Eight of these hold the front ring of a men's watch to its stainless steel case, in plain view. Take the joint between ring and case as datum. The ring is 1.5 mm thick under the head. Above that is a counterbore 2.4 mm across and 1.1 mm deep; below it, a 1.7 mm clearance hole. The case is tapped M1.6 x 0.35 to a depth of 3.6 mm.

Nothing may stand above the ring's face, where it would catch a cuff. The seal under the ring and a 1 m fall together pull up to 50 N on each screw, and the joint must not open. The ring is ion-plated dark blue by an outside coater, and the screws must match it. They see sweat and sea water, and a watchmaker must be able to undo them with hand tools. We need 160,000 a year.

At 160,000 a year this is a cold-headed screw with a rolled thread. It is 316 stainless, for sweat and salt, and is ion-plated along with the ring so that the blues match.

The shank is 4 mm long. After 1.5 mm of ring, 2.5 mm is left in the case, 1.6 times the diameter, and the tip stops 1.1 mm short of the end of the thread.

The head is 2.2 mm across and 1.0 mm high. That leaves 0.1 mm all round in the counterbore and sets the head 0.1 mm below the ring's face. A small chamfer breaks its top edge. The slot is 0.4 mm wide and 0.4 mm deep, with 0.6 mm of head left under it.

Tightened to 0.06 N·m, the screw clamps with 0.06/(0.2 x 0.0016) = 190 N, well over the 50 N that tries to open the joint. On the thread's 1.27 mm² this is 150 MPa.

The model, in OpenSCAD:

```openscad
// Bezel screw. z = 0 is under the head, 1.5 mm above the joint between ring and case; z points out of the watch.

$fn = 96;

HEAD_D = 2.2;
HEAD_H = 1;
SLOT_W = 0.4;
SLOT_H = 0.4;
SCREW_D = 1.6;
SCREW_L = 4;
chamfer = HEAD_D / 15;
eps = 0.01;

module screw() {
    rotate_extrude()
        polygon([
            [0, -SCREW_L],
            [SCREW_D / 2, -SCREW_L],
            [SCREW_D / 2, 0],
            [HEAD_D / 2, 0],
            [HEAD_D / 2, HEAD_H - chamfer],
            [HEAD_D / 2 - chamfer, HEAD_H],
            [0, HEAD_H]
        ]);
}

module slot() {
    translate([-HEAD_D, -SLOT_W / 2, HEAD_H - SLOT_H])
        cube([2 * HEAD_D, SLOT_W, SLOT_H + eps]);
}

difference() {
    screw();
    slot();
}
```
